This fitting tops a fuse tube. It takes 100 A from a sprung latch to the fuse link, and a line worker pulls the tube open by it.

From the tube's axis and top end face:
- Tube: 30 mm across for 16.2 mm down; a 3 mm pin 8 mm down, 45° from the rear.
- Latch contact: 13 mm wide, presses down with 70 N, seats on a 7 mm round centred 39 mm behind, 20.5 mm up.
- Latch guide: slot 10 mm wide, 6 mm below to 4 mm above, root 47 mm behind.
- Link, dropped in from above: sheath 10 mm, button 19 mm, 1.2 to 3 mm thick.
- Cap on the button: M27 x 1.5, head 12.8 mm above its nose.

Gas must pass the button to the cap, at up to 15 MPa. In front, the hook stick's 16 mm prong enters sideways and pulls with up to 300 N. Outdoors, -40 to +40 °C; 20,000 a year.

Socket, current path and pulling point fit in one brass investment casting. Ring and horn lie in one fore-and-aft plane, so the wax die opens sideways. Socket, seat and thread are machined, and the tube is bonded in.

The ring's 40 mm opening is easy to find with a 16 mm prong. Its section is 8.5 mm. Even if the lower arm carried 300 N alone, it would see 300 x 21 / 60 mm³ = 105 MPa; the closed ring shares this.

The contact bar is 23 mm long, 5 mm past the contact each side. The horn is 8 mm wide, and about 40 mm² where it meets the bar gives 2.5 A/mm². Its fin has 1 mm each side in the guide and stops about 1.5 mm short of the root.

A 24 x 12 mm slot passes the sheath. The button rests on its sides, and gas passes its ends. Around the thread, 39 mm outside gives 15 x (39² + 27²) / (39² - 27²) = 43 MPa.

The rim stands 14 mm above the seat, so a 1.2 mm button is clamped without margin; to be tested.

The model, in CadQuery:

```python
"""Upper ferrule. The origin is on the tube's axis at the ferrule's lower end, 16 mm below the tube's top end face; z is up and u forward (-Y)."""

import math

import cadquery as cq

SIDE = cq.Plane(origin=(0, 0, 0), xDir=(0, -1, 0), normal=(-1, 0, 0))


def at(u, z, x=0):
    return (x, -u, z)


SPIGOT_D = 30
BOND = 0.1
UPPER_D = 39
UPPER_L = 34
UPPER_SOCKET = 16
SEAT_Z = 20
PIN_ANGLE = 45
PIN_D = 3
PIN_L = 8
UPPER_PIN_Z = 8
RING_D, RING_WIRE, RING_AT = 57, 8.5, (44, 18)
BAR_D, BAR_L, BAR_AT, HORN_W = 7, 23, (-39, 36.5), 8
FIN_A, FIN_H = -45.5, (12, 21)  # runs into the latch's guide
THREAD_D, THREAD_PITCH, THREAD_L, VENT = 27, 1.5, 11, (12, 24)


def slab(corners, width):
    """A side outline through corners (x, y) or (x, y, radius), spread evenly across x."""
    body = (
        cq.Workplane(SIDE)
        .workplane(offset=-width / 2)
        .polyline([c[:2] for c in corners])
        .close()
        .extrude(width)
    )
    for x, y, *r in corners:
        if r:
            body = body.edges(cq.selectors.NearestToPointSelector(at(x, y))).fillet(r[0])
    return body


def pin_seat(z, d):
    """On a ferrule's back, with z pointing out."""
    a = math.radians(PIN_ANGLE)
    out = (math.cos(a), math.sin(a), 0)
    return cq.Workplane(cq.Plane(origin=(d / 2 * out[0], d / 2 * out[1], z), xDir=(0, 0, -1), normal=out))


ring = (
    cq.Workplane(obj=cq.Solid.makeTorus((RING_D - RING_WIRE) / 2, RING_WIRE / 2))
    .rotate((0, 0, 0), (0, 1, 0), 90)
    .translate(at(*RING_AT))
)
horn = slab(
    [(0, 6), (0, 31), (-23, 31, 6), (BAR_AT[0] + 3, BAR_AT[1] - 0.5), (BAR_AT[0] - 1, BAR_AT[1]),
     (BAR_AT[0] - 1, FIN_H[1] + 4, 3), (FIN_A, FIN_H[1], 2), (FIN_A, FIN_H[0]), (-23, 6, 6)],
    HORN_W,
)
bar = cq.Workplane("YZ", origin=at(*BAR_AT, x=-BAR_L / 2)).circle(BAR_D / 2).extrude(BAR_L)

# the ring and the horn are each blended into the barrel
part = (
    cq.Workplane("XY")
    .circle(UPPER_D / 2)
    .extrude(UPPER_L)
    .union(ring)
    .edges()
    .filter(lambda e: e.geomType() not in ("LINE", "CIRCLE"))
    .fillet(1.5)
    .union(horn)
    .edges(cq.selectors.BoxSelector((-5, 18, 5), (5, 20, 32), boundingbox=True))
    .fillet(2)
    .union(bar)
)

top = cq.Workplane("XY", origin=(0, 0, UPPER_L))
part = (
    part.cut(cq.Workplane("XY").circle(SPIGOT_D / 2 + BOND).extrude(UPPER_SOCKET))
    .cut(top.circle((THREAD_D - THREAD_PITCH) / 2).extrude(-(UPPER_L - SEAT_Z)))
    # passes the link's sheath, and gas round its button to the cap
    .cut(cq.Workplane("XY").slot2D(VENT[1], VENT[0]).extrude(UPPER_L))
    .cut(cq.Workplane("XY", origin=(0, 0, UPPER_L)).circle(THREAD_D / 2).extrude(-THREAD_L))
    .cut(pin_seat(UPPER_PIN_Z, UPPER_D).circle(PIN_D / 2).extrude(-PIN_L))
)

result = part
```
